Close the battery and electronics box that hangs behind an exoskeleton wearer's waist. The box is sintered nylon, 250 x 112 outside with 3 mm corners, and its walls are 1.8 thick. In each corner a 9 mm square post, flush with the rim, holds an M3 threaded insert; the inserts lie 119.5 and 50.5 from the box's centre. Expect the sintered parts to differ by a few tenths over that length. The battery's strap comes within 1.9 mm of the rim's plane, and stays 7 mm or more from the walls. The lid takes only knocks from chairs and hands, should keep out dust and fingers, and comes off for service with one key. 15 a year.

At 15 a year and with no mould, I print it in the same nylon powder as the box. A flat plate 1.8 thick matches the walls, and it stays flat inside because the strap leaves only 1.9 mm.

A lip 3 deep and 1.8 wide drops inside the walls with 0.3 play. It locates the lid, stiffens the long edges and closes the joint against dust. It runs close to the walls, clear of the strap, and is cut away in 10 mm squares at the corner posts.

The two prints won't shrink alike over 239 mm between screws, so the four holes are 3.8 for M3. That gives 0.4 a side, and a 5.7 button head still covers them. The lip does the locating, so loose holes do no harm. The outer edge is rounded by 1 mm, because it faces the helper's hands.

The part in CadQuery (millimetres):

```python
"""Lid."""

import cadquery as cq

BOX_W = 250
BOX_H = 112
BOX_WALL = 1.8
BOX_CORNER = 3
LID_T = 1.8
LID_LIP = 3
LID_PLAY = 0.3
POST_D = 9
LID_HOLE = 3.8  # for M3: box and lid shrink differently in sintering
LID_SCREWS = [(x * (BOX_W / 2 - 5.5), y * (BOX_H / 2 - 5.5)) for x in (-1, 1) for y in (-1, 1)]

inside = (BOX_W - 2 * (BOX_WALL + LID_PLAY), BOX_H - 2 * (BOX_WALL + LID_PLAY))
lid = (
    cq.Workplane("XY")
    .rect(BOX_W, BOX_H)
    .extrude(LID_T)
    .edges("|Z")
    .fillet(BOX_CORNER)
    .faces(">Z")
    .edges()
    .fillet(1)
)

# a lip between the corner posts locates it
posts = cq.Workplane("XY").pushPoints(LID_SCREWS).rect(POST_D + 1, POST_D + 1).extrude(-LID_LIP)
lip = (
    cq.Workplane("XY")
    .rect(*inside)
    .rect(*[size - 2 * BOX_WALL for size in inside])
    .extrude(-LID_LIP)
    .cut(posts)
)

result = (
    lid.union(lip)
    .faces(">Z")
    .workplane(origin=(0, 0, 0))
    .pushPoints(LID_SCREWS)
    .hole(LID_HOLE)
)
```
